Between the second and last stages of a servo's train turns a double gear on a fixed 1.5 mm steel pin, carrying 0.25 N m at stall and about 109 rpm. Taking heights in mm from its lower end, which rests on another gear turning on the same pin, it drives a wheel 11.4 away on one side (24 teeth, module 0.65, 20°, shift 0.25, from 0 to 5, with a 7 mm hub above), and is driven from 9.3 away on the other side by a pinion of 8 teeth, module 0.5, 25°, shift 0.35, from 5.0 to 8.9. A fixed boss 4.6 across comes down to 7.3 round the pin and limits its rise; make 200,000 a year, for greased running up to 60 °C.

Ten teeth below and 29 above are moulded together in acetal, which runs on a greased steel pin without a bush. This pinion bears the highest tooth force in the train: 0.25 N m / 3.05 mm of base radius is about 82 N before friction. It therefore gets module 0.65, a positive shift and full round roots, with 2 mm of solid material down to the bore.

The wheel starts at 5.35 mm, 0.35 above the output wheel that it overlaps. At 15.3 mm across it passes the 7 mm hub with about 0.25 mm to spare, so it can't grow.

The boss comes lower than the wheel's top. A recess 2 mm deep lets it in, leaves a 1.5 mm rim behind the teeth and gives 0.25 mm of end play. The bore is 1.56 mm, a free fit on the pin, and runs 7.05 mm long, so the gear tilts little between its two offset loads.

The part in CadQuery (millimetres):

```python
"""Third gear."""

from math import acos, cos, pi, radians, sin, tan
import cadquery as cq

ROOT_R = 0.4


class Teeth:
    """A ring of involute teeth. The flanks run from the tip circle down to the form circle, where a full round root joins them."""

    def __init__(self, count, module, pressure_angle, shift, tip_d, form_d, face):
        self.count = count
        self.module = module
        self.pressure_angle = pressure_angle
        self.shift = shift
        self.tip_d = tip_d
        self.form_d = form_d
        self.face = face

    @property
    def is_pinion(self):
        return self.count < 20


BACKLASH = 0.06  # taken off the wheels' teeth
WHEEL_3 = Teeth(29, 0.5, 25, -0.25, 15.3, 13.56, 3.7)
PINION_3 = Teeth(10, 0.65, 20, 0.35, 8.32, 6.14, 5.35)
BORE_CHAMFER = 0.15
RIM_T = 1.5
WHEEL_3_RECESS = 2
RECESS_DRAFT = 5
GEAR_BORE = 1.56


def polar(radius, angle):
    return radius * cos(angle), radius * sin(angle)


def base_radius(teeth):
    return teeth.module * teeth.count / 2 * cos(radians(teeth.pressure_angle))


def flank_slope(teeth, radius):
    """The flank's pressure angle at a radius; inside the base circle the flank is radial."""
    return acos(min(1, base_radius(teeth) / radius))


def half_tooth(teeth, radius):
    """Half the angle that a tooth spans at a radius."""
    alpha, slope, thinning = radians(teeth.pressure_angle), flank_slope(teeth, radius), 0 if teeth.is_pinion else BACKLASH
    return (pi / 2 + 2 * teeth.shift * tan(alpha) - thinning / teeth.module) / teeth.count + tan(alpha) - alpha - tan(slope) + slope


def root_radius(teeth):
    """The bottom of the round that is tangent to both flanks on the form circle."""
    form = teeth.form_d / 2
    slope, half_gap = flank_slope(teeth, form), pi / teeth.count - half_tooth(teeth, form)
    return form * (cos(slope) - sin(half_gap)) / cos(slope + half_gap)


def gear_sketch(teeth, mate_side, z=0):
    """Involute flanks and round roots. A pinion has a tooth toward its mate, which lies on +x (1) or -x (-1), and a wheel a gap."""
    pitch, form, tip = 2 * pi / teeth.count, teeth.form_d / 2, teeth.tip_d / 2
    flank = [(r, half_tooth(teeth, r)) for r in (form + (tip - form) * step for step in (0, 0.08, 0.18, 0.32, 0.5, 0.75, 1))]
    first = (0 if teeth.is_pinion else 0.5) + (0 if mate_side > 0 else teeth.count / 2)
    ring = cq.Workplane("XY", origin=(0, 0, z)).moveTo(*polar(form, first * pitch - flank[0][1]))
    for k in range(teeth.count):
        middle = (first + k) * pitch
        rising = [polar(r, middle - half) for r, half in flank]
        falling = [polar(r, middle + half) for r, half in reversed(flank)]
        ring = (
            ring.spline(rising[1:], includeCurrent=True)
            .threePointArc(polar(tip, middle), falling[0])
            .spline(falling[1:], includeCurrent=True)
            .threePointArc(polar(root_radius(teeth), middle + pitch / 2), polar(form, middle + pitch - flank[0][1]))
        )
    return ring.close()


def turned(points):
    """A solid turned about z from (radius, height) points."""
    return cq.Workplane("XZ").polyline(points).close().revolve(360, (0, 0, 0), (0, 1, 0))


def bore_cutter(d, bottom, top):
    """A through bore with a chamfer at each mouth."""
    r, lead_in = d / 2, BORE_CHAMFER
    return turned([(0, bottom), (r + lead_in, bottom), (r, bottom + lead_in), (r, top - lead_in), (r + lead_in, top), (0, top)])


height = PINION_3.face + WHEEL_3.face
floor = height - WHEEL_3_RECESS
recess_r = root_radius(WHEEL_3) - RIM_T
floor_r = recess_r - WHEEL_3_RECESS * tan(radians(RECESS_DRAFT))

recess = turned([(0, floor), (floor_r, floor), (recess_r, height), (0, height)]).faces("<Z").edges().fillet(ROOT_R)

result = (
    gear_sketch(PINION_3, -1)
    .extrude(PINION_3.face)
    .union(gear_sketch(WHEEL_3, 1, PINION_3.face).extrude(WHEEL_3.face))
    .cut(recess)
    .cut(bore_cutter(GEAR_BORE, 0, floor))
)
```
